A running robot of about 2 g has two magnets that shake in two coils, side by side. Their fields disturb each other. A baffle above and one below each coil must screen the magnets from one another. That makes 120 a year.

Measured from the coil's axis (z up) and from the face of the plate that carries the coil (y outward):
- The coil is 4.1 mm in diameter and reaches from y = 0 to 2.4.
- A deck's inner face lies at z = 2.45, which leaves 0.4 mm over the coil.
- The carrying plate is 0.15 mm thick. Its edge has a notch 1.4 mm wide and 0.4 mm deep, centred over the coil, to locate the baffle. 
- Cuts hold ±0.1 mm. The air is dry, and the mass should stay under 15 mg.

The screen has to draw in magnetic field, so aluminium and the common austenitic stainless steels are no use. Ferritic 430 is magnetic and needs no coating in dry air. It is laser-cut and tumbled.

The gap over the coil is 0.4 mm. Sheet of 0.3 mm puts most of it to use and leaves 0.1 mm for glue and scatter. The plate is 3.0 mm along the body and 1.8 mm outward, so it covers three quarters of the coil's length. With its tab it weighs about 13 mg.

The tab is 1.2 mm wide in a 1.4 mm notch, which allows for the laser. It is as long as the carrying plate is thick, so it ends flush behind it, and its edges taper by 0.1 mm to find the notch.

The model, in CadQuery:

```python
"""Baffle. Magnetic steel above and below each coil, which screens the two magnets from each other.

Y runs outward from the carrying plate's face. Z = 0 is the baffle's underside, 2.05 above the coil's axis for the upper one and 2.35 below it for the lower."""

import cadquery as cq

SHEET = 0.15
TAB_TAPER = 0.1  # the lead-in of a flush tab, on each edge
BAFFLE, BAFFLE_LENGTH, BAFFLE_WIDTH, BAFFLE_TAB = 0.3, 3.0, 1.8, 1.2

baffle = (
    cq.Workplane("XY")
    .polyline([
        (-BAFFLE_LENGTH / 2, BAFFLE_WIDTH),
        (-BAFFLE_LENGTH / 2, 0),
        (-BAFFLE_TAB / 2, 0),
        (-BAFFLE_TAB / 2 + TAB_TAPER, -SHEET),
        (BAFFLE_TAB / 2 - TAB_TAPER, -SHEET),
        (BAFFLE_TAB / 2, 0),
        (BAFFLE_LENGTH / 2, 0),
        (BAFFLE_LENGTH / 2, BAFFLE_WIDTH),
    ])
    .close()
    .extrude(BAFFLE)
)

result = baffle
```
